- One half of a vacuum swivel. It leads −80 kPa from a hose into a shaft that turns against it, at shoulder, elbow and wrist of a wafer robot's two arms.
- One design for all six places: 1800 a year.
- Datum: the seat, z 0. It has a Ø6 mm centring hole, at least 1.8 mm deep, and two M2.5 screws from behind, 17 mm apart.
- Hose: a barb with an M3 thread, 3 mm long, and a sealing washer; it leaves sideways, square to the line of screws.
- Shaft bores: Ø8 mm, with 1 mm of lead-in. They run from z 11 to 23 mm at the shoulder, 15.5 to 22.5 at the elbow and 12.1 to 23.1 at the wrist.
- Seal: FKM O-ring, 4.5 × 2 mm, greased.
- Room: 26 mm wide; pulleys turn at z 6.5 mm.
- No metal may rub: ISO class 1 air.

One stem has to suit three bores of different depth, and the elbow's is the tightest. I end the nose at z 21, 1.5 mm above that bore's bottom. The O-ring's groove is centred at z 18.5, 3 mm inside its mouth. The other two bores start lower, so the ring lies deeper there.

The groove's floor is Ø4.4 mm. In the Ø8 mm bore that leaves 1.8 mm for a 2 mm ring: 10% squeeze, light enough for a seal that turns. The nose is Ø7.5 mm, 0.25 mm clear all round, and a short pilot centres it in the seat. Only the ring touches.

The foot is a disc of Ø24 × 6 mm, 0.5 mm below the pulleys. A flat on its edge gives the barb's washer a square face. From there a cross hole meets the nose's Ø2.5 mm drilling.

Nose and groove are turned from 6061-T6 in one chucking. Hard anodising protects them where the ring rubs.

CAD program (build123d, mm):

```python
"""Swivel stem. The still half of a vacuum swivel: a pilot, an M3 port at +x and a nose with an O-ring."""

from build123d import *

FIT = 0.04
PITCH = {2: 0.4, 2.5: 0.45, 3: 0.5, 4: 0.7, 5: 0.8, 6: 1, 8: 1.25}


def grid(xs, ys):
    return [(x, y) for x in xs for y in ys]


def both(*sizes):
    return [side * size for size in sizes for side in (-1, 1)]


STEM_D, STEM_FLAT, STEM_T, STEM_NOSE, STEM_SEAL, SWIVEL_D, STEM_SCREWS = 24, 11, 6, 15, 12.5, 8, grid([0], both(8.5))
SWIVEL_GROOVE_D = 4.4
SWIVEL_GROOVE_W = 2.5
STEM_PILOT_D = 6
STEM_PILOT_L = 1.5
SWIVEL_PLAY = 0.5  # the stem's pilot and the joint's own bearing keep the nose clear of the bore: only the O-ring touches
UP = (0, 0, 0)
DOWN = (180, 0, 0)
FRONT = (90, 0, 0)
REAR = (-90, 0, 0)
RIGHT = (0, 90, 0)
ON = (Align.CENTER, Align.CENTER, Align.MIN)
UNDER = (Align.CENTER, Align.CENTER, Align.MAX)
CUT = Mode.SUBTRACT


def spots(points, level, way=UP):
    """Places on the face at level that looks that way; points are its two other coordinates."""
    axis = 2 if way in (UP, DOWN) else 1 if way in (FRONT, REAR) else 0
    return [Location((*p[:axis], level, *p[axis:]), way) for p in points]


def drill(places, d, depth, point=False):
    with Locations(*places):
        Cylinder(d / 2, depth, align=UNDER, mode=CUT)
        if point:
            with Locations((0, 0, -depth)):
                Cone(0, d / 2, 0.3 * d, align=UNDER, mode=CUT)


def tap(places, m, depth):
    """A blind thread, its core drilled two pitches further."""
    drill(places, m - PITCH[m], depth + 2 * PITCH[m], point=True)
    drill(places, m, depth)


def disc(d, z0, z1, mode=Mode.ADD, at=(0, 0)):
    with Locations((*at, z0)):
        Cylinder(d / 2, z1 - z0, align=ON, mode=mode)


def block(xs, ys, zs, mode=Mode.ADD):
    with Locations((sum(xs) / 2, sum(ys) / 2, sum(zs) / 2)):
        Box(xs[1] - xs[0], ys[1] - ys[0], zs[1] - zs[0], mode=mode)


def rim(builder, end):
    """The outer edges of the lowest (0) or highest (-1) face."""
    return builder.faces().filter_by(Plane.XY).sort_by(Axis.Z)[end].outer_wire().edges()


def at(point, z, angle=0):
    return Pos(*point, z) * Rot(0, 0, angle)


def rise(z, angle=0):
    return at((0, 0), z, angle)


def make_sleeve(bore, outer, length, edge=0):
    with BuildPart() as sleeve:
        disc(outer, 0, length)
        disc(bore, 0, length, CUT)
        if edge:
            chamfer(sleeve.edges().filter_by(GeomType.CIRCLE), edge)
    return sleeve.part


STEM_PORT = spots([(0, STEM_T / 2)], STEM_FLAT, RIGHT)

tip, seal = STEM_T + STEM_NOSE, STEM_T + STEM_SEAL
with BuildPart() as stem:
    disc(STEM_D, 0, STEM_T)
    disc(STEM_PILOT_D - FIT, -STEM_PILOT_L, 0)
    disc(SWIVEL_D - SWIVEL_PLAY, STEM_T, tip)
    add(rise(seal - SWIVEL_GROOVE_W / 2) * make_sleeve(SWIVEL_GROOVE_D, SWIVEL_D, SWIVEL_GROOVE_W), mode=CUT)
    chamfer(rim(stem, -1), 0.4)
    block((STEM_FLAT, STEM_D), both(STEM_D), (0, STEM_T), CUT)
    drill([rise(tip)], 2.5, tip - STEM_T / 2 + 1, point=True)
    drill(STEM_PORT, 2, STEM_FLAT)
    tap(STEM_PORT, 3, 4.5)
    drill(spots(STEM_SCREWS, STEM_T), 2.5, STEM_T)

result = stem.part
```
